This part closes the head of an electric gripper and guides two greased sliders, 64.5 mm long, that travel 25 mm each along X, with 60 N on each finger up to 68 mm above the seam. From pinion axis and seam, each slider is an L with its underside at 6 mm, a stem 8 to 14.5 mm from the middle plane and a foot 6.5 mm high reaching 19 mm, under jaw plates at 21.5 mm; M3 stop screws stand at (17, -16) and (-17, 16); the pinion is 20.8 mm across up to 14 mm, and its 9 x 4 mm bearing starts at 14.5 mm. Below lie an 88 x 60 mm housing with M3 threads at (±25.5, ±21.8) and 3 mm dowels at (33, -22) and (-36, 22), and a gear case with a 37 x 2 mm pilot, M3 screws at (±30.5, ±4) and 3 mm dowels at (±27.5, 9.5); 500 a year.

The tracks decide everything here. A foot can't be dropped in from above, so both tracks run through the full length and the sliders enter from the ends. I mill the part from 6061 plate and slot the tracks from above. A T-slot cutter can't make the 4.5 mm undercut: it may be 11 mm across at most, which leaves it a 2 mm neck. So I rough the feet from both ends with a long 6 mm end mill, 44 mm deep each way, then broach the tracks to size and hard anodise them as running faces.

The height is 21 mm: a 6 mm floor, 6.5 mm for the foot and 8.5 mm of lip to hold the slider down. Outside the foot 11 mm of wall remains. A 0.4 mm chamfer under each lip clears the slider's corner.

The web between the tracks is 16 mm wide. It leaves 3.5 mm on each side of the bearing seat, and it gives the gear case's screws full depth for their threads. The pinion's room is 22 mm across and breaks into both tracks, which is where the teeth meet the racks. The stop screws go through the track floors from below.

The part in CadQuery (millimetres):

```python
"""Guide cover."""

import cadquery as cq

PITCH = {2: 0.4, 2.5: 0.45, 3: 0.5, 4: 0.7}
CLEAR = {2: 2.4, 2.5: 3, 3: 3.4, 6: 6.6}
RUN_OUT = 3  # pitches drilled beyond a blind thread
LEAD_IN = 0.3
DOWEL_PLAY = 0.03
SEAT_PLAY = 0.01
HEAD_L, HEAD_W, HEAD_R = 88, 60, 16
SEAM_Z = 73
SEAM_BREAK = 0.2
RECESS_D = 7.5  # for the heads of the cover's screws
COVER_H, COVER_R = 21, 10
TRACK_IN, TRACK_OUT, FOOT_OUT = 8, 14.5, 19  # from the middle plane
TRACK_FLOOR, FOOT_H, LIP_BREAK = 6, 6.5, 0.4
COVER_SCREW_X, COVER_SCREW_Y, COVER_RECESS = 25.5, 21.8, 3.5
COVER_DOWELS, COVER_DOWEL_D, COVER_DOWEL_L = [(33, -22), (-36, 22)], 3, 10  # unequal, so that the head fits one way only
DOWEL_ROOM = 1  # depth beyond a dowel's end
STOP_X, STOP_Y, STOP_THREAD, STOP_L = 17, -16, 3, 8
PILOT_D, PILOT_H, PILOT_ROOM = 37, 2, 0.2
PINION_ROOM_D = 22
SLIDER_H = 15.5
RACK_UP = 4.5
EAR_SCREW_X, EAR_SCREW_Y, EAR_TAP = 30.5, 4, 8
CASE_DOWEL_X = 27.5
CASE_DOWEL_Y = 9.5
CASE_DOWEL_D = 3
CASE_DOWEL_UP = 3
CLOCKING_PLAY = 0.1
UPPER_BEARING = (4, 9, 4, 5.6)  # 684
PINION_W = 7
UPPER_COLLAR_H = 0.5
END_PLAY, RELIEF_D, RELIEF_H = 0.1, 7, 0.4
TRACK_Z = SEAM_Z + TRACK_FLOOR
RACK_Z = TRACK_Z + RACK_UP
PINION_Z = RACK_Z - PINION_W / 2
UPPER_BEARING_Z = PINION_Z + PINION_W + UPPER_COLLAR_H
PINION_ROOM_H = UPPER_BEARING_Z - SEAM_Z
UPPER_SEAT_H = PINION_ROOM_H + UPPER_BEARING[2] + END_PLAY
UNDERSIDE = cq.Workplane(cq.Plane(origin=(0, 0, 0), xDir=(1, 0, 0), normal=(0, 0, -1)))


def four(x, y):
    """The corners of a pattern that is centred on the axis."""
    return [(x, y), (-x, y), (-x, -y), (x, -y)]


COVER_SCREWS = four(COVER_SCREW_X, COVER_SCREW_Y)
EAR_SCREWS = four(EAR_SCREW_X, EAR_SCREW_Y)
CASE_DOWELS = [(CASE_DOWEL_X, CASE_DOWEL_Y), (-CASE_DOWEL_X, CASE_DOWEL_Y)]  # both on one side, so that the drive fits one way only
STOP_SCREWS = [(STOP_X, STOP_Y), (-STOP_X, -STOP_Y)]


def from_below(points):
    """The points as seen on the underside, where y runs the other way."""
    return [(x, -y) for x, y in points]


def bored(body, points, d, depth, lead_in=LEAD_IN):
    """Seats with a lead-in, in the underside."""
    return body.copyWorkplane(UNDERSIDE).pushPoints(from_below(points)).cskHole(d, d + 2 * lead_in, 90, depth)


def drilled(body, points, d, depth):
    """Blind holes in the underside."""
    return body.copyWorkplane(UNDERSIDE).pushPoints(from_below(points)).hole(d, depth)


def tapped(body, points, d, depth):
    """Blind threads, with the tap drill's run-out under them."""
    body = drilled(body, points, d, depth)
    return drilled(body, points, d - PITCH[d], depth + RUN_OUT * PITCH[d])


def track_points(play=0.0, lip=0.0):
    """The L section of the front track as (y, z) above its floor; with play, the slider's. lip: the chamfer under the track's lip."""
    inner, outer, foot, instep = -TRACK_IN - play, -TRACK_OUT + play, -FOOT_OUT + play, FOOT_H - play
    corner = [(outer, instep + lip), (outer - lip, instep)] if lip else [(outer, instep)]
    return [(inner, play), (inner, SLIDER_H), (outer, SLIDER_H), *corner, (foot, instep), (foot, play)]


cover = (
    cq.Workplane("XY")
    .box(HEAD_L, HEAD_W, COVER_H, centered=(True, True, False))
    .edges("|Z").fillet(HEAD_R)
    .faces(">Z").edges().fillet(COVER_R)
    .faces("<Z").edges().chamfer(SEAM_BREAK)
)

# Two L-shaped tracks, at their anodised size; the chamfer under each lip clears the slider's ground corner
track = (
    cq.Workplane("YZ", origin=(0, 0, TRACK_FLOOR))
    .polyline(track_points(lip=LIP_BREAK)).close()
    .extrude(HEAD_L, both=True)
)
cover = cover.cut(track).cut(track.mirror("XZ"))

cover = (
    cover.copyWorkplane(cq.Workplane("XY", origin=(0, 0, COVER_H)))
    .pushPoints(COVER_SCREWS)
    .cboreHole(CLEAR[3], RECESS_D, COVER_RECESS)
)

# Pilot for the gear case, room for the pinion and seat of its upper bearing
pilot_r = PILOT_D / 2
seat_r = (UPPER_BEARING[1] + SEAT_PLAY) / 2
bore = (
    cq.Workplane("XZ")
    .polyline([
        (0, 0),
        (pilot_r + LEAD_IN, 0),
        (pilot_r, LEAD_IN),
        (pilot_r, PILOT_H + PILOT_ROOM),
        (PINION_ROOM_D / 2, PILOT_H + PILOT_ROOM),
        (PINION_ROOM_D / 2, PINION_ROOM_H),
        (seat_r + LEAD_IN, PINION_ROOM_H),
        (seat_r, PINION_ROOM_H + LEAD_IN),
        (seat_r, UPPER_SEAT_H),
        (RELIEF_D / 2, UPPER_SEAT_H),
        (RELIEF_D / 2, UPPER_SEAT_H + RELIEF_H),
        (0, UPPER_SEAT_H + RELIEF_H),
    ])
    .close()
    .revolve(360, (0, 0), (0, 1))
)
cover = cover.cut(bore)

# Gear case screws, dowels and stop screws
cover = tapped(cover, EAR_SCREWS, 3, EAR_TAP)
cover = bored(cover, COVER_DOWELS, COVER_DOWEL_D + DOWEL_PLAY, COVER_DOWEL_L / 2 + DOWEL_ROOM)
cover = bored(cover, CASE_DOWELS, CASE_DOWEL_D + CLOCKING_PLAY, CASE_DOWEL_UP + DOWEL_ROOM)
cover = drilled(cover, STOP_SCREWS, STOP_THREAD, STOP_L)

result = cover
```
